Front half of a small converter's housing, closing over its circuit board.

- Datum: centre of the board's top face; Y up, Z to the front, mm.
- Rear case: outline 55 x 81.8, rim at Z -1.6; its locating tongue is 52.8 x 79.6 outside, top at Z -0.2.
- Four M2.5 x 12 screws from the front at (±20.5, ±35.5), into threads from Z -5.1 down to -10.1. They must also clamp the board.
- USB type B socket: 12 wide, 11 high, on the board at X 0, facing the lower end.
- Two terminal blocks, each needing 15.8 x 10.6, centred at (±9, 33.4); wires enter from the top end, screws face front.
- Light guide: bar 5 x 29, front face Z 14.4, centred at (-20, -13.5); two 2.2 holes at 24 pitch along Y; five 2.4 pipes at 4 pitch, ending at Z 16.4.
- Cable tug: 50 N forward at either end.
- Indoors, 55 °C, IP20, UL 94 V-0.
- Yearly need: 20,000.

V-0 and many openings at this volume suggest moulded PC-ABS V-0, and the openings are shaped so that two mould halves are enough. The USB port and the terminal bay are notches open to the rim, and the holes for screws and lights run straight to the front.

The roof is 2 mm thick with its outside at Z 16.4, flush with the light pipes. A snout carries it over the socket. At the corners the cover drops to ledges at Z 2.5, where the 12 mm screws reach 4.4 mm into their threads.

Under each ledge a 6 mm pad presses on the board. The hem stops 0.4 mm short of the case's rim, so the screws clamp the board first. The skirt is 0.9 mm thick and clears the tongue by 0.2 mm a side. A 50 N tug puts about 27 N on each of the two nearest screws.

Two 2 mm studs under the roof take the light guide and are melted into 3.4 mm heads.

The model, in CadQuery:

```python
"""Cover."""

import math

import cadquery as cq

WIDTH = 55
LENGTH = 81.8
CORNER = 2.5
BLEND = 0.4
BREAK = 0.25
DEPTH, WALL, DRAFT, SHUT_OFF = 28, 2, 1, 3
SEAM = 10
SEAM_GAP = 0.4
SKIRT_T = 0.9
SCREW_X, SCREW_Y = 20.5, 35.5
SCREW_HOLE = 3.1
SCREWS = [(x, y) for y in (SCREW_Y, -SCREW_Y) for x in (SCREW_X, -SCREW_X)]
BOARD_T = 1.6
PAD_H, PAD_D = 0.5, 6
HOOD_W, HOOD_R, HOOD_TOP, HOOD_BOTTOM, SNOUT_W, SNOUT_END = 53, 3, 27.5, -31, 30, -39.8
USB_W, USB_H = 12.8, 11.6  # round a USB type B socket, 12 x 11
TERMINAL_X, TERMINAL_Y, TERMINAL_W, TERMINAL_L = 9, 33.4, 15.8, 10.6  # round three poles at 5 mm
BOARD_TOP = SEAM + BOARD_T
HEM, LEDGE, ROOF = SEAM_GAP - BOARD_T, PAD_H + WALL, DEPTH - BOARD_TOP  # the cover's levels, from the board's top
LIGHTS, LIGHT_PITCH, LIGHT_AT = 5, 4, (-20, -13.5)
PIPE_HOLE = 2.9
BAR_T = 2
BAR_AT = ROOF - WALL - BAR_T
STUD_D = 2
STUD_PITCH = (LIGHTS + 1) * LIGHT_PITCH
STAKE_D = 3.4
STAKE_H = 1


def block(w, l, z0, z1, at=(0, 0), r=0, angle=DRAFT):
    """A drafted block, w x l at z0, narrowing up to z1."""
    plan = cq.Sketch().rect(w, l)
    if r:
        plan = plan.vertices().fillet(r)
    return cq.Workplane("XY", origin=(*at, z0)).placeSketch(plan).extrude(z1 - z0, taper=angle)


def opening(w, l, top, at, r=0):
    """A block, w x l at its top, that widens down to the hem."""
    spread = (top - HEM) * math.tan(math.radians(SHUT_OFF))
    return block(w + 2 * spread, l + 2 * spread, HEM, top, at, r + spread if r else 0, SHUT_OFF)


def pins(d, z0, z1, places, angle=DRAFT):
    """Drafted pins, d across at z0, that point down to z1."""
    height = z0 - z1
    tip = d / 2 - height * math.tan(math.radians(angle))
    pin = cq.Solid.makeCone(d / 2, tip, height, cq.Vector(0, 0, z0), cq.Vector(0, 0, -1))
    return cq.Workplane().pushPoints(places).eachpoint(lambda place: pin.moved(place))


def light_places(count, pitch, at=LIGHT_AT):
    return [(at[0], at[1] + (k - (count - 1) / 2) * pitch) for k in range(count)]


def hood(inset):
    """The cover's raised part, with a snout over the USB socket."""
    x, snout_x = HOOD_W / 2 - inset, SNOUT_W / 2 - inset
    top, bottom, end = HOOD_TOP - inset, HOOD_BOTTOM + inset, SNOUT_END + inset
    plan = (
        cq.Sketch()
        .polygon(
            [
                (-x, top),
                (-x, bottom),
                (-snout_x, bottom),
                (-snout_x, end),
                (snout_x, end),
                (snout_x, bottom),
                (x, bottom),
                (x, top),
                (-x, top),
            ]
        )
        # The inner corners, beside the snout
        .vertices("not(<X or >X or <Y)")
        .fillet(HOOD_R + inset)
        .reset()
        # The outer corners
        .vertices("<X or >X or <Y")
        .fillet(HOOD_R - inset)
    )
    return (
        cq.Workplane("XY", origin=(0, 0, PAD_H))
        .placeSketch(plan)
        .extrude(ROOF - inset - PAD_H, taper=DRAFT)
        .faces(">Z")
        .edges()
        .fillet(CORNER - inset)
    )


def cover_room():
    """The inside of the cover, with the USB port and the terminals' bay, which is open toward the wires."""
    return (
        block(WIDTH - 2 * SKIRT_T, LENGTH - 2 * SKIRT_T, HEM, PAD_H, r=CORNER - SKIRT_T)
        .union(hood(WALL))
        .union(opening(USB_W, 4 * WALL, USB_H, (0, SNOUT_END)))
        .union(
            opening(2 * TERMINAL_X + TERMINAL_W, 2 * TERMINAL_L, LEDGE, (0, TERMINAL_Y + TERMINAL_L / 2), BLEND)
        )
    )


staked = True

cover = block(WIDTH, LENGTH, HEM, LEDGE, r=CORNER).faces(">Z").edges().fillet(BLEND)
# The hood, blended into the ledge round its foot
cover = (
    cover.union(hood(0))
    .edges(
        cq.selectors.BoxSelector(
            (-HOOD_W / 2, SNOUT_END, PAD_H), (HOOD_W / 2, HOOD_TOP, LEDGE + BLEND), boundingbox=True
        )
    )
    .fillet(BLEND)
)
cover = cover.cut(cover_room())

# Pads that clamp the board
cover = cover.union(pins(PAD_D, PAD_H, 0, SCREWS))
above = cq.Workplane("XY", origin=(0, 0, ROOF))
cover = cover.copyWorkplane(above).pushPoints(SCREWS).hole(SCREW_HOLE)

# Openings for the lights
cover = cover.copyWorkplane(above).pushPoints(light_places(LIGHTS, LIGHT_PITCH)).hole(PIPE_HOLE)

# Studs for the light guide, whose ends are melted into heads
for stud in light_places(2, STUD_PITCH):
    stud_end = BAR_AT if staked else BAR_AT - 1.5 * STUD_D
    cover = (
        cover.union(pins(STUD_D, ROOF - WALL, stud_end, [stud], DRAFT / 2))
        .edges(cq.selectors.NearestToPointSelector((*stud, ROOF - WALL)))
        .fillet(BREAK)
    )
    if staked:
        cover = cover.union(pins(STAKE_D, BAR_AT, BAR_AT - STAKE_H, [stud]))

result = cover
```
